Design the latch of a miniature circuit breaker, which holds a loaded pawl and frees it when either an overload or a short circuit turns it clockwise. It swings on a 2 mm steel pin, the datum, with z counted along the pin from the breaker's middle: the pawl's toe, at z 2.4 to 3.9, has its lower corner at (7, -0.6) and pushes towards the pin with 4 N, and a return spring of 2.4 mm diameter bears at (-3.5, 9.5), z 3.3. A live bimetal 3 wide, centred on z 0, rises from (-7.9, 8.6), and a 4.2 mm striker, centred on z 0, rises along x = -12 from y = -7 and must have freed the pawl within 1.9; the pin is free from z 2.2 to 6.9, the latch may turn 12 degrees, and 400,000 are needed a year.

Two triggers, a spring and a pawl meet this part in two planes, so it is one moulding. Glass-filled PBT stays stiff near the warm bimetal and insulates it from the pawl.

- The strut overlaps the toe by 0.6 at a radius of 7, so asin(0.6 / 7) = 5 degrees frees it. The pressure is 4 / (0.6 x 1.5) = 4.4 MPa.
- The toe pushes within 0.6 of the pin's axis, so its load hardly turns the latch. A ledge 2.8 long under the toe stops the latch as its spring returns it.
- The bore is 2.1 and runs 4.5 along the pin, 2.5 of it in a hub. That keeps the strut in the pawl's plane.
- A 2 mm finger reaches to z -1.5, across the whole bimetal.
- The paddle reaches in to z 1, over the striker's head, and is met after 0.5 of travel. The pawl is free after about 1.5.
- A pip 1.8 in diameter centres the spring.

CAD program (CadQuery, mm):

```python
"""Latch. Its finger lies over the bimetal."""

import cadquery as cq

DRAFT = 0.5
LEAD_IN = 10
SLIDE = 0.15  # play beside a part that slides
WEB = 1.2  # corner radius at the end of the finger's arm
PIN_D, PIN_PLAY, PIN_BOSS = 2, 0.1, 4
LATCH_W = (2.3, 4.3)
LATCH_BITE = 0.6
LATCH_LEDGE = 2.8
STRUT_EDGE = -2.4
LATCH_SEAT = -3.5
LATCH_SPRING_V = 9.5
PIP_AT, PIP_D, PIP_L = (LATCH_SPRING_V, sum(LATCH_W) / 2), 1.8, 1  # in one end of the return spring
STRUT_END, FINGER_AT, FINGER_D, PADDLE_U, PADDLE_V = (7, -0.6), (-7.5, 10), 2, (-13, -11.5), (-6.5, -5.2)  # from the pin's axis
LATCH_HUB_L = 2.5
STRUT_ROOT, LATCH_BACK, LATCH_NECK = (2.9, 0.2, 1), [(LATCH_SEAT, 6.2, 1)], [(-6.5, 5.5, 2), (-5, -0.5, 2)]
PADDLE_TOP, LATCH_BELLY = -4.5, [(-9.5, PADDLE_V[0], 1), (-1.5, STRUT_EDGE, 2)]
PADDLE_W, FINGER_W = 1, -1.5  # where they end


def pad(corners, start, end):
    """Extrudes an outline of (x, y) or (x, y, corner radius)."""
    body = cq.Workplane("XY", origin=(0, 0, start)).polyline([c[:2] for c in corners]).close().extrude(end - start)
    for x, y, r in [c for c in corners if len(c) > 2]:
        body = body.edges(cq.selectors.NearestToPointSelector((x, y, (start + end) / 2))).fillet(r)
    return body


def latch_body():
    """A strut that holds the pawl, with a ledge that rests on the pawl's toe, and a paddle over the striker. Its long hub keeps the strut in the pawl's plane."""
    (end, ledge), (finger_u, finger_v), rim = STRUT_END, FINGER_AT, FINGER_D / 2 + 2 * SLIDE
    strut = [(end + LATCH_LEDGE, STRUT_EDGE), (end + LATCH_LEDGE, ledge - SLIDE), STRUT_END, (end, ledge + LATCH_BITE), STRUT_ROOT]
    arm = [(LATCH_SEAT, finger_v + rim), (finger_u - rim, finger_v + rim, WEB), (finger_u - rim, finger_v - rim, WEB)]
    paddle = [(PADDLE_U[1], PADDLE_TOP, 1), (PADDLE_U[0], PADDLE_TOP), (PADDLE_U[0], PADDLE_V[0])]
    body = pad(strut + LATCH_BACK + arm + LATCH_NECK + paddle + LATCH_BELLY, *LATCH_W)

    foot = (
        cq.Workplane("XY", origin=(sum(PADDLE_U) / 2, sum(PADDLE_V) / 2, LATCH_W[0]))
        .rect(PADDLE_U[1] - PADDLE_U[0], PADDLE_V[1] - PADDLE_V[0])
        .extrude(PADDLE_W - LATCH_W[0], taper=DRAFT)
    )
    pip = cq.Workplane("YZ", origin=(LATCH_SEAT, *PIP_AT)).circle(PIP_D / 2).extrude(PIP_L, taper=LEAD_IN)
    hub = cq.Workplane("XY", origin=(0, 0, LATCH_W[1])).circle(PIN_BOSS / 2).extrude(LATCH_HUB_L, taper=DRAFT)
    bore = (
        cq.Workplane("XY", origin=(0, 0, LATCH_W[0]))
        .circle((PIN_D + PIN_PLAY) / 2)
        .extrude(LATCH_W[1] + LATCH_HUB_L - LATCH_W[0])
    )
    return body.union(foot).union(pip).union(hub).cut(bore)


finger = cq.Workplane("XY", origin=(*FINGER_AT, LATCH_W[0])).circle(FINGER_D / 2).extrude(FINGER_W - LATCH_W[0], taper=DRAFT)

result = latch_body().union(finger)
```
